One end of a conveyor's head drum needs a carrier that reaches past the side rail. Take x outward from the rail's end and y up from the rail's bolt line, which is 18 mm above its underside. Two M8 rail bolts lie at x = -40 and -100. The flange bearing, 130 x 69 mm, centres on (110, 0) with M14 bolts at x = 60.5 and 159.5; its shaft stops inside it. A cross bar is held by M6 screws at (43.5, 29.5) and (43.5, 47.5). A chute sloping at 36 degrees is held by M6 screws at (196, 32) and (253, -9), put in from inside. A cover strip rests at y = 64 from x = 5 to 185. Belt tension pulls the bearing toward the rail with 1.6 kN, 16 mm off the mounting face. Food area; 12 a year.

Bearing, bar and chute all mount on one flat face, so a single plate does the job: 6 mm 304, laser cut, with the threads tapped afterwards.

The pull acts 19 mm from the plate's mid-plane. At the first rail bolt the plate is 80 mm high less a 9 mm hole, so bending gives 1,600 x 19 / 426 = 71 MPa. Direct load and the offset in height add about 12 MPa. That is well under the roughly 200 MPa at which 304 yields.

Along the rail the lower edge stays at y = -16. Past the rail it drops to -42 to back the whole bearing flange. The top edge is straight at 64 to carry the cover strip, then slopes down to the nose at x = 270, following the chute.

The chute holes are tapped M6, since its screws come from inside. The bar's holes are 6.6 mm clearance, as the bar has the threads. The shaft ends inside its bearing, so no shaft hole is cut.

The part in CadQuery (millimetres):

```python
"""Drum plate."""

import math
import cadquery as cq

SIDES = (-1, 1)
CLEARANCE = {3: 3.4, 4: 4.5, 5: 5.5, 6: 6.6, 8: 9, 10: 11, 14: 15}
NIP_GAP = 4
PLATE = 6


def turned(points, angle, origin):
    c, s = math.cos(math.radians(angle)), math.sin(math.radians(angle))
    return [(origin[0] + x * c - y * s, origin[1] + x * s + y * c) for x, y in points]


DRUM_D = 120
OVERHANG = 110  # from the rail's end to the drum shaft
RAIL_SCREWS = (40, 100)
BEARING_BOLTS = 99
RAIL_END_HOLES = [(-at, 0) for at in RAIL_SCREWS]
BEARING_HOLES = [(OVERHANG + s * BEARING_BOLTS / 2, 0) for s in SIDES]
NIP_BAR_H = 35
NIP_BAR_SCREWS = (-9, 9)
NIP_BAR_Y, NIP_BAR_Z = 66.5, DRUM_D / 2 - NIP_GAP - NIP_BAR_H / 2
PLATE_TOP = 64
PLATE_END = 185
CHUTE_AT, CHUTE_SLOPE, CHUTE_SCREWS = (OVERHANG + 56, 33), 36, ((25, 17), (95, 17))
NOSE_CORNERS = [(270, -42, 6), (270, 10, 20), (PLATE_END + 10, PLATE_TOP, 20), (-120, PLATE_TOP, 4)]
CORNERS = [(-120, -16, 4), (10, -16, 10), (45, -42, 10), *NOSE_CORNERS]  # x, y, radius

plate = cq.Workplane("XY").polyline([c[:2] for c in CORNERS]).close().extrude(PLATE)
for x, y, r in CORNERS:
    plate = plate.edges(cq.selectors.NearestToPointSelector((x, y, PLATE / 2))).fillet(r)

result = (
    plate.faces(">Z").workplane(origin=(0, 0, PLATE))
    .pushPoints(RAIL_END_HOLES).hole(CLEARANCE[8])
    .pushPoints(turned(CHUTE_SCREWS, -CHUTE_SLOPE, CHUTE_AT)).hole(6)
    .pushPoints([(OVERHANG - NIP_BAR_Y, NIP_BAR_Z + z) for z in NIP_BAR_SCREWS]).hole(CLEARANCE[6])
    .pushPoints(BEARING_HOLES).hole(CLEARANCE[14])
)
```
